- A wheel in the speed-up train of a spring-driven music movement. It turns at about 32 rpm and stops and starts with every song.
- It drives a steel pinion of 16 teeth, module 0.5, profile shift +0.3, 4 mm long, at 20 mm centre distance. The ratio is 4:1.
- It is fixed on a steel arbor, on a 4.95 mm seat against a 6.5 mm shoulder.
- The shoulder lies 1.2 mm inside one end of the pinion's teeth.
- Largest torque: 43 N mm, with the train held at full wind.
- Room: 40 mm in diameter, limited by a spring drum.
- Clean indoor air, oil at the pivots only; 100 a year.

Four to one on 16 teeth means 64 teeth. A profile shift of −0.3 balances the pinion's +0.3 and keeps the centres at 20 mm. The wheel is 32.7 mm across its tips, well inside the 40 mm of room.

Brass runs quietly on the steel pinion without oil on the teeth. The blank is cut by laser with its openings, the bore reamed to 5 mm, and the teeth hobbed. That leaves 0.05 mm for solder on the arbor.

The teeth carry only 43/16 = 2.7 N, so 1.5 mm of thickness is ample. From the shoulder the wheel covers 1.2 to 2.7 mm of the 4 mm pinion, so it stays in mesh when the arbors float endwise.

Five spokes, 2.2 mm wide, join the hub to a rim 2.4 mm deep below the teeth. They lighten a wheel that has to start again after every rest.

CAD program (CadQuery, mm):

```python
"""Third wheel."""

import math
import cadquery as cq


def polar(r, angle):
    return r * math.cos(math.radians(angle)), r * math.sin(math.radians(angle))


THIRD = (0.5, 64, 16, 0.3)
BACKLASH = 0.06
WHEEL_T = 1.5


def tip_d(module, teeth, shift):
    return module * (teeth + 2 + 2 * shift)


def gear(module, teeth, shift, backlash=BACKLASH):
    """Involute teeth of 20 degrees, one of them on x."""
    pitch, pressure = module * teeth / 2, math.radians(20)
    base, root, tip = pitch * math.cos(pressure), pitch + module * (shift - 1.25), tip_d(module, teeth, shift) / 2

    def half(r):
        roll = math.acos(base / r)
        thick = module * (math.pi / 2 + 2 * shift * math.tan(pressure)) - backlash
        return math.degrees(thick / (2 * pitch) + math.tan(pressure) - pressure - math.tan(roll) + roll)

    middle = 0.6 * root + 0.4 * tip
    gap = 360 / teeth
    outline = cq.Workplane("XY").moveTo(*polar(root, -half(root)))
    for k in range(teeth):
        a = 360 * k / teeth
        outline = (
            outline
            .threePointArc(polar(middle, a - half(middle)), polar(tip, a - half(tip)))
            .threePointArc(polar(tip, a), polar(tip, a + half(tip)))
            .threePointArc(polar(middle, a + half(middle)), polar(root, a + half(root)))
            .threePointArc(polar(root, a + gap / 2), polar(root, a + gap - half(root)))
        )
    return outline.close()


def wheel_of(stage):
    return stage[0], stage[1], -stage[3]


def crossings(hub_r, rim_r, thickness, spoke=3):
    """The five openings between a wheel's spokes."""
    spokes = (
        cq.Workplane("XY")
        .polarArray(rim_r / 2 + 1, 0, 360, 5)
        .box(rim_r, spoke, 4 * thickness)
    )
    return (
        cq.Workplane("XY")
        .circle(rim_r)
        .circle(hub_r)
        .extrude(thickness)
        .cut(spokes)
        .edges("|Z")
        .fillet(1)
    )


THIRD_SEAT = 5
bore = THIRD_SEAT
thickness = WHEEL_T
openings = crossings(5.5, 12.8, thickness, 2.2)

result = (
    gear(*wheel_of(THIRD))
    .extrude(thickness)
    .faces(">Z")
    .workplane(origin=(0, 0, 0))
    .hole(bore)
    .cut(openings)
)
```
